Design the bucket of a toy loader that scoops and tips 400 g.

Datum: tilt axis, on the centre plane; z across, y out of the mouth, floor toward -x.
- Two drive plates have their inner faces at z = ±27.9, with 3.2 mm holes at (-8.5, 7.5) and (-16.7, 4.8) for 2.9 x 9.5 mm tapping screws.
- Between them, the bracket and its gearbox fill |z| < 19.3 to a radius of 19.2 mm. At the nose-up end of travel the bracket's front bar also reaches (-3.8, 27.6).
- With the arm down, the bucket's back passes between wheels 115 mm apart.
- The axis is then 68 mm above the floor, which the front edge must reach; stay within 105 mm of the axis.
- The drive slips at 0.38 N m. The vehicle pushes with up to 6 N.
- Indoor use by children. 30,000 a year.

Width comes from the wheels: 110 mm leaves 2.5 mm a side. The floor runs out to teeth 95 mm from the axis, enough to reach the ground 68 mm below.

The shell is ABS with a 1.7 mm wall. Its back corners have radii of 27 and 29 mm, which pass the gearbox with more than 1 mm to spare and let the load slide out.

Twelve teeth, 5.5 mm long and 4.8 mm wide, break into a heap. If one took the whole 6 N across its thickness, its root would see 6 × 5.5 / 2.5 mm³ = 13 MPa. Ten low ribs run along the floor inside.

Two ears fill the space between bracket and drive plates. They are 8 mm thick but pocketed from outside to a 2 mm web, so they don't sink, with bosses left for the screws. The shell draws through its mouth; the pockets and screw holes need two slides.

The model, in FreeCAD:

```python
"""Bucket."""

import math
import FreeCAD as App
import Part
from FreeCAD import Vector

DRAFT = 1.0
LEAST_DRAFT = 0.6
PILOT = 2.3
BUCKET_W = 110
BUCKET_WALL = 1.7
TEETH = 12
BUCKET_RIBS = 10
BUCKET_SIDE = [(-66, 74, 0), (-59, 8, 27), (-8.5, 8, 29), (-1, 52, 0)]
BUCKET_MOUTH, BUCKET_LIP, TOOTH_L = [(-2, 46.5), (-31, 46.5), (-61, 62.5)], 64, 5.5
EAR_Y, EAR_T, EAR_WEB, EAR_SCREWS = 19.9, 8, 2.2, [(-8.5, 7.5), (-16.7, 4.8)]
EAR_POCKET = [(-20.3, 2.6, 1), (-6.6, 4.2, 1), (-6.4, 22.5, 0.5), (-14.5, 13.2), (-23, 8.4, 0.6)]

XY = App.Placement()
XZ = App.Placement(Vector(0, 0, 0), App.Rotation(Vector(1, 0, 0), 90))  # normal along -y


def outline(corners, z, inset=0):
    """A wire at height z through corners (x, y) or (x, y, radius), drawn in by inset."""
    if sum(a[0] * b[1] - a[1] * b[0] for a, b in zip(corners, [*corners[1:], corners[0]])) < 0:
        corners = corners[::-1]
    points, turns = [Vector(c[0], c[1], z) for c in corners], []
    for k, (p, corner) in enumerate(zip(points, corners)):
        r = corner[2] - inset if len(corner) > 2 and corner[2] else 0
        a, b = (points[k - 1] - p).normalize(), (points[(k + 1) % len(points)] - p).normalize()
        half = a.getAngle(b) / 2
        p = p + (a + b) * (inset / b.cross(a).z)
        turns.append((p + a * (r / math.tan(half)), p + (a + b).normalize() * (r / math.sin(half) - r), p + b * (r / math.tan(half))) if r else (p,))
    edges = []
    for s, t in zip(turns, turns[1:] + turns[:1]):
        if len(s) == 3:
            edges.append(Part.Arc(*s).toShape())
        edges.append(Part.LineSegment(s[-1], t[0]).toShape())
    return Part.Wire(edges)


def oblong(x0, x1, y0, y1, r=0):
    return [(x0, y0, r), (x1, y0, r), (x1, y1, r), (x0, y1, r)]


def prism(corners, z0, z1, taper=DRAFT, on=XY):
    """Extrudes an outline from z0, narrowing toward z1."""
    if taper:
        inset = abs(z1 - z0) * math.tan(math.radians(taper))
        solid = Part.makeLoft([outline(corners, z0), outline(corners, z1, inset)], True, True)
    else:
        solid = Part.Face(outline(corners, z0)).extrude(Vector(0, 0, z1 - z0))
    return solid.transformed(on.toMatrix())


def bosses(spots, d, z0, z1, taper=DRAFT):
    """Round bosses, d across at z0 and narrowing toward z1."""
    high, up = abs(z1 - z0), Vector(0, 0, 1 if z1 > z0 else -1)
    tip = d / 2 - high * math.tan(math.radians(taper))
    return [Part.makeCone(d / 2, tip, high, Vector(x, y, z0), up) for x, y in spots]


def pilots(spots, d, z0, z1):
    """Holes on drafted core pins, d across at their mouth z0."""
    return bosses(spots, d, z0, z1, LEAST_DRAFT)


def bucket_body(inset):
    """The bucket's block, or the room in it, running out past the mouth."""
    (ax, ay, _), (bx, by, br), (cx, cy, cr), (dx, dy, _) = BUCKET_SIDE
    side = [(ax + inset, ay + inset), (bx + inset * 0.88, by + inset, br - inset), (cx - inset * 0.85, cy + inset, cr - inset), (dx - inset * 0.85, dy + inset), (dx - inset * 0.85, ay + inset)]
    half = BUCKET_W / 2 - inset
    block = prism(side, -BUCKET_W, BUCKET_W, taper=0)
    return block.common(prism(oblong(-90, 20, -half, half), -ay - 5, 0, on=XZ))


def bucket_mouth():
    """All that lies beyond the hollow curve of the bucket's rim."""
    first, last = BUCKET_MOUTH[0], BUCKET_MOUTH[2]
    rim = [last, (last[0] - 2, BUCKET_LIP), (-110, BUCKET_LIP), (-110, 120), (40, 120), (40, first[1]), first]
    curve = Part.Arc(*(Vector(x, y, -BUCKET_W) for x, y in BUCKET_MOUTH)).toShape()
    lines = Part.makePolygon([Vector(x, y, -BUCKET_W) for x, y in rim])
    return Part.Face(Part.Wire([curve, *lines.Edges])).extrude(Vector(0, 0, 2 * BUCKET_W))


FLOOR_SLOPE = (BUCKET_SIDE[1][0] - BUCKET_SIDE[0][0]) / (BUCKET_SIDE[0][1] - BUCKET_SIDE[1][1])


def bucket_floor(y, inset=0):
    return BUCKET_SIDE[1][0] - (y - BUCKET_SIDE[1][1]) * FLOOR_SLOPE + inset


def bucket_rib():
    rib = prism([(bucket_floor(y, inset), y) for y, inset in ((56, 1), (48, 3.2), (22, 3.2), (26, 1.4), (32, 1))], -2, 2, taper=0)
    return rib.common(prism(oblong(-70, -50, -0.85, 0.85), -20, -58, LEAST_DRAFT, XZ))


ear = [(-27, 12), (-21, 0.5, 3), (-5, 2.5, 3), (-4.4, 34), (-12, 34)]
lip, pitch = bucket_floor(BUCKET_LIP), (BUCKET_W - 6) / (TEETH - 1)

bucket = bucket_body(0).cut(bucket_mouth())
for s in (-1, 1):
    lug = prism(ear, -BUCKET_W, BUCKET_W, taper=0)
    lug = lug.common(prism(oblong(-40, 10, s * (EAR_Y - 0.05), s * (EAR_Y + EAR_T + 0.2)), -36, 1, 0.55, XZ))
    lug = lug.cut(prism(EAR_POCKET, s * (EAR_Y + EAR_T + 1), s * (EAR_Y + EAR_WEB), LEAST_DRAFT))
    lug = lug.multiFuse(bosses(EAR_SCREWS, 5.8, s * (EAR_Y + 1), s * (EAR_Y + EAR_T)))
    for pin in pilots(EAR_SCREWS, PILOT + 0.05, s * (EAR_Y + EAR_T), s * (EAR_Y - 1)):
        lug = lug.cut(pin)
    bucket = bucket.fuse(lug)
bucket = bucket.cut(bucket_body(BUCKET_WALL))

extras = []
for k in range(TEETH):
    z = (k - (TEETH - 1) / 2) * pitch
    extras.append(prism(oblong(lip + 0.02, lip + BUCKET_WALL + 0.1, z - 2.4, z + 2.4), -BUCKET_LIP, -BUCKET_LIP - TOOTH_L, taper=4, on=XZ))
rib = bucket_rib()
for k in range(BUCKET_RIBS):
    extras.append(rib.translated(Vector(0, 0, (k - (BUCKET_RIBS - 1) / 2) * pitch)))

result = bucket.multiFuse(extras).removeSplitter()
Part.show(result)
```
